10 kV conductors are tied to upright steel pins at a substation's roof, on its disconnector and on its terminal pole. An insulator sits on each pin. Datum: the pin's top, heights in mm.
- The pin is Ø22 and enters from below, 80 deep.
- The conductor, Ø10.2, lies at the side of a neck whose middle is 31 above the datum. It is held by a helical tie made for a neck of Ø72, 10 high.
- On the pole, a loop of 4 mm wire also lies round the neck, 5 to 9 above its middle.
- The line pulls sideways on that loop with 1 kN.
- Creepage from neck to pin: at least 240 mm. Impulse level 75 kV.
- Neighbouring insulators stand 400 or more apart.
- Open air with rain, ice and sun, −45 to +40 °C.
- Nine to a substation, 2,700 a year.

Porcelain stands decades of weather under voltage, and a round body can be turned, glazed and fired without a mould.

The body is 190 high, with two sheds of about Ø160 over a skirt of Ø116. From neck to pin the surface path is about 310 mm, against the 240 asked. The skirt's hollow underside keeps part of that path out of the rain.

The neck is Ø72 and 20 high, enough for the tie with the wire loop above it. The head over it is Ø94 and stands out 11 mm all round, so neither can ride up and off.

The hole for the pin is Ø25 and 80 deep. That leaves 1.5 mm of cement round the 22 mm pin, which takes up what firing leaves uneven. With 1 kN on the loop, 78 above the hole's middle, the pressure in the hole peaks at 1,000 / (25 × 80) + 6 × 78,000 / (25 × 80²) = 3.4 MPa. The outer corners are rounded to 4 mm.

The model, in OpenSCAD:

```openscad
// Pin insulator. z = 0 is the foot of its skirt; the pin's top, from which the brief counts heights, is at z = 120.

$fn = 180;

CEMENT = 1.5;  // the joint round porcelain, which takes up what firing leaves uneven
PIN_D = 22;
PIN_SEAT = 120;
NECK_Z = 151;
NECK_R = 36;

ARC_STEP = 6;  // degrees per facet of a blended corner

function unit(v) = v / norm(v);

// Points of the arc that blends corner b between its neighbours a and c.
function blend(a, b, c, radius) =
    let (
        u = unit(a - b),
        v = unit(c - b),
        half = acos(u * v) / 2,
        centre = b + unit(u + v) * radius / sin(half),
        from = b + u * radius / tan(half) - centre,
        start = atan2(from[1], from[0]),
        sweep = (180 - 2 * half) * (cross(u, v) < 0 ? 1 : -1),
        steps = ceil(abs(sweep) / ARC_STEP)
    )
    [for (i = [0 : steps])
        let (angle = start + sweep * i / steps)
        centre + radius * [cos(angle), sin(angle)]];

// Revolves [r, z] points about z; the run of rounded points follows them and has its corners blended.
module turned(points, rounded, radius = 2.5) {
    run = concat([points[len(points) - 1]], rounded, [points[0]]);
    blended = [for (i = [1 : len(run) - 2])
        each blend(run[i - 1], run[i], run[i + 1], radius)];
    rotate_extrude()
        polygon(concat(points, blended));
}

bore = PIN_D / 2 + CEMENT;
skirts = [
    [28, 40], [42, 0], [58, 0], [58, 14], [48, 52], [48, 66],
    [78, 60], [78, 72], [50, 92], [50, 104], [80, 102], [80, 114]
];
head = [[NECK_R, NECK_Z - 10], [NECK_R, NECK_Z + 10], [47, 167], [47, 181], [30, 190]];

turned([[0, 190], [0, PIN_SEAT], [bore, PIN_SEAT], [bore, 40]], concat(skirts, head), 4);
```
